- Guides a carbon brush that takes welding current from the underside of a turning table.
- Datum: the flat upright face on which the holder is mounted, and the table's underside above it.
- Brush: 25 mm (away from the face) × 32 × 60 mm long, standing upright, its four upright edges bevelled 1 mm, its middle 21.6 mm from the face. A spring pushes it up from below; it must slide freely through 15 mm of wear.
- Mounting: two M5 screws come through the face, 13 and 29 mm below the table, and stand out 7 mm.
- The table must not touch the holder.
- The brush's own leads carry the 300 A, not the holder.
- Heat from the brush, carbon dust, steel grinding dust.
- 300 a year.

A brush that sticks stops conducting, so the guide must stay smooth and clean. Brass doesn't rust, and the field of the welding current can't magnetise it and gather steel dust. C360 also machines fast, which suits a small block milled from solid; it's plated with high-phosphorus electroless nickel, as ordinary nickel plate is magnetic.

The pocket is broached to 32.2 × 25.2 mm, 0.2 mm over the brush, with 0.5 mm corners. The broach gives the square corners that a milling cutter can't.

The block is 40 × 38 × 32 mm. Its back wall is 9 mm thick, so both M5 screws get their full 7 mm of thread without reaching the brush. The other walls are just under 4 mm, as they carry only the drag of the table. With its screw holes 8 and 24 mm above its foot, the top stands 5 mm below the table. Three 3 mm vents open the front wall.

CAD program (CadQuery, mm):

```python
"""Brush holder. y = 0 is its back, z = 0 its foot, 37 mm below the table.

HOLDER_LOW and HOLDER_SCREW_Z are heights in the machine, where the table's underside is at 115.
"""

import cadquery as cq

HOLDER_W, HOLDER_DEEP, HOLDER_H, HOLDER_LOW, HOLDER_BACK = 40, 38, 32, 78, 9
HOLDER_SCREW_Z = (86, 102)
HOLDER_VENT_D, HOLDER_VENT_PITCH, HOLDER_VENT_Z = 3, 8, 17
BRUSH_W = 32
BRUSH_T = 25
BRUSH_PLAY = 0.2
BRUSH_CORNER = 0.5

POCKET_Y = HOLDER_BACK + (BRUSH_T + BRUSH_PLAY) / 2

body = (
    cq.Workplane("XY", origin=(0, -HOLDER_DEEP / 2, 0))
    .box(HOLDER_W, HOLDER_DEEP, HOLDER_H, centered=(True, True, False))
    .edges("|Z")
    .fillet(2)
)

# broached for a stock 25 x 32 brush
pocket = (
    cq.Workplane("XY", origin=(0, -POCKET_Y, 0))
    .box(BRUSH_W + BRUSH_PLAY, BRUSH_T + BRUSH_PLAY, HOLDER_H, centered=(True, True, False))
    .edges("|Z")
    .fillet(BRUSH_CORNER)
)

screws = (
    cq.Workplane("XZ")
    .pushPoints([(0, z - HOLDER_LOW) for z in HOLDER_SCREW_Z])
    .circle(5 / 2)
    .extrude(POCKET_Y)
)

vents = (
    cq.Workplane("XZ", origin=(0, -HOLDER_DEEP, 0))
    .pushPoints([(k * HOLDER_VENT_PITCH, HOLDER_VENT_Z) for k in (-1, 0, 1)])
    .circle(HOLDER_VENT_D / 2)
    .extrude(-HOLDER_BACK)
)

result = body.cut(pocket).cut(screws).cut(vents)
```
